A benchtop centrifuge spins a glass-filled nylon rotor at up to 4,000 rpm. This part joins the rotor to the steel motor shaft. Heights are from its lower face when seated.

- The shaft is 17 mm across up to 11 mm, then a cone at 20 degrees to the axis, then 11.97 mm across to its end at 30 mm. The cone centres the rotor, which must lift off by hand.
- A 4 x 22 mm cross pin in the shaft, centred at 7.5 mm, carries the torque.
- A hand knob with an M6 x 16 stud clamps from above, with 8 mm of thread in the shaft. If the part stands on the pin, the stud must not catch.
- The rotor is moulded round a 24 mm outside, from 12.2 mm up, and may neither slide nor turn.
- The knob is tightened with 2 N m while the rotor is held: 2 / (0.2 x 0.006) = 1,700 N of clamp.
- Wiped with 70% ethanol.
- 3,000 a year.

Nylon would creep under 1,700 N of clamp, so cone and clamping face are aluminium, turned from bar. Outside, cone and bore are cut in one chucking, so the rotor runs true to the shaft. The slot is milled afterwards.

The cone's slope, tan 20° = 0.36, exceeds the friction I expect, so it should let go by hand. Dry, clean aluminium can grip steel harder, so this is to be tested. The 12 mm bore above it ends at 32 mm, 2 mm over the shaft, which leaves the clamp force to the cone.

The slot is 4.2 mm wide and 10.2 mm high. It clears the pin's top by 0.7 mm, so the pin can't hold the hub off its cone. A height of 38 mm gives the stud its 8 mm of thread. A hub standing on the pin is 9.5 mm too high, and the stud stops 1.5 mm short of the shaft.

A groove 4 mm wide and 1.5 mm deep stops the nylon sliding. Its shrinkage must resist turning: 2 N m / 12 mm = 170 N over 1,900 mm², or 0.09 MPa, still to be tested.

The part in FreeCAD (millimetres):

```python
"""Hub."""

import FreeCAD as App
import Part
from FreeCAD import Vector
from math import radians, tan

SHAFT_D, PILOT_D, SHAFT_TOP, CONE_Z, CONE = 17, 12, 30, 11, tan(radians(20))  # a cone that centres the hub and doesn't stick
HUB_D = 24
HUB_H = 38
HUB_MOUTH = 17.5
HUB_HOLE = 6.6
HUB_GROOVE = (19, 23)
GROOVE_D = 21
SLOT_W = 4.2
SLOT_H = 10.2


def turned(*points):
    """A solid of revolution about z through (r, z)."""
    corners = [Vector(r, 0, z) for r, z in points]
    section = Part.Face(Part.makePolygon(corners + corners[:1]))
    return section.revolve(Vector(0, 0, 0), Vector(0, 0, 1), 360)


def on_cone(d):
    """Radius and height at which the rotor's seat is d across."""
    return d / 2, CONE_Z + (SHAFT_D - d) / 2 / CONE


r, (low, high), end = HUB_D / 2, HUB_GROOVE, SHAFT_TOP + 2
hub = turned((HUB_MOUTH / 2, 0.5), (HUB_MOUTH / 2 + 0.5, 0), (r - 0.5, 0), (r, 0.5), (r, low), (GROOVE_D / 2, low), (GROOVE_D / 2, high), (r, high), (r, HUB_H),
             (HUB_HOLE / 2, HUB_H), (HUB_HOLE / 2, end), (PILOT_D / 2, end), on_cone(PILOT_D), on_cone(HUB_MOUTH))
slot = Part.makeBox(HUB_D + 2, SLOT_W, SLOT_H, Vector(-(HUB_D + 2) / 2, -SLOT_W / 2, 0))

result = hub.cut(slot).removeSplitter()
Part.show(result)
```
